Inside the round end of an above-knee socket, something has to pull the steel anchor tight and pass the leg's bending into the plastic wall. That is this part; both above-knee legs use it, so 1,000 a year.

Zero is the wall's inner face. The anchor's 32 mm spigot comes through the wall and ends 6 mm above zero. It has four M6 threads on a 20 mm circle. Outside the wall, the anchor bears on a 40 mm flange. Casting resin is poured round the part up to z = 18, level with the foam pad that the inner socket rests on, so nothing may stand above that. The socket's end is a bowl: allow 36 mm diameter at the wall and 43 from z = 8 upward.

Worst load: 3.7 kN and 380 N m, in a stumble.

The resin, not the plate's small foot, has to carry the bending to the wall, so the plate is shaped to be held by resin. It is a turned disc of 7075-T6, 42 mm in diameter, with two grooves 2 mm wide and 1 deep that key it in. Below, it tapers to 35 mm to fit the bowl.

A recess of 32.2 mm, up to z = 6, drops over the spigot and centres the plate. The foot stops 0.25 mm above the wall, which leaves room for a bed of resin.

Above the recess, 12 mm of solid metal takes four countersunk M6 screws, flush at z = 18. If the joint tips about the edge of the 40 mm flange, 380 N m puts about 5.7 kN on each of the two furthest screws. On the 20 mm circle the countersinks are 0.7 mm apart.

The model, in CadQuery:

```python
"""Anchor plate."""

import cadquery as cq


def groove(r, z, root, width):
    """Corners of a groove in a half section, for z rising."""
    return [(r, z - width / 2), (root, z - width / 2), (root, z + width / 2), (r, z + width / 2)]


BED = 0.25  # resin between a formed wall and what is bedded on it
ANCHOR_NECK = 32
ANCHOR_SPIGOT = 6
ANCHOR_PLATE_D = 42
ANCHOR_PLATE_FOOT = 35


def keyed_rim(d, z0, z1):
    """Corners of a plate's rim, with two grooves for the resin."""
    r = d / 2
    return [(0, z0), (r - 1, z0), (r, z0 + 1), *groove(r, z1 - 6.5, r - 1, 2), *groove(r, z1 - 2.8, r - 1, 2), (r, z1)]


ANCHOR_FLOOR = 11 + 5
ANCHOR_PLATE_T = 34 - ANCHOR_FLOOR
ANCHOR_PLATE = [
    (0, ANCHOR_SPIGOT),
    (ANCHOR_NECK / 2 + 0.1, ANCHOR_SPIGOT),
    (ANCHOR_NECK / 2 + 0.1, BED),
    (ANCHOR_PLATE_FOOT / 2, BED),
    *keyed_rim(ANCHOR_PLATE_D, ANCHOR_SPIGOT, ANCHOR_PLATE_T)[2:],
    (0, ANCHOR_PLATE_T),
]

result = (
    cq.Workplane("XZ")
    .polyline(ANCHOR_PLATE)
    .close()
    .revolve(360, (0, 0), (0, 1))
    .faces(">Z")
    .workplane(origin=(0, 0, ANCHOR_PLATE_T))
    .polarArray(10, 45, 360, 4)
    .cskHole(6.6, 13.44, 90)
)
```
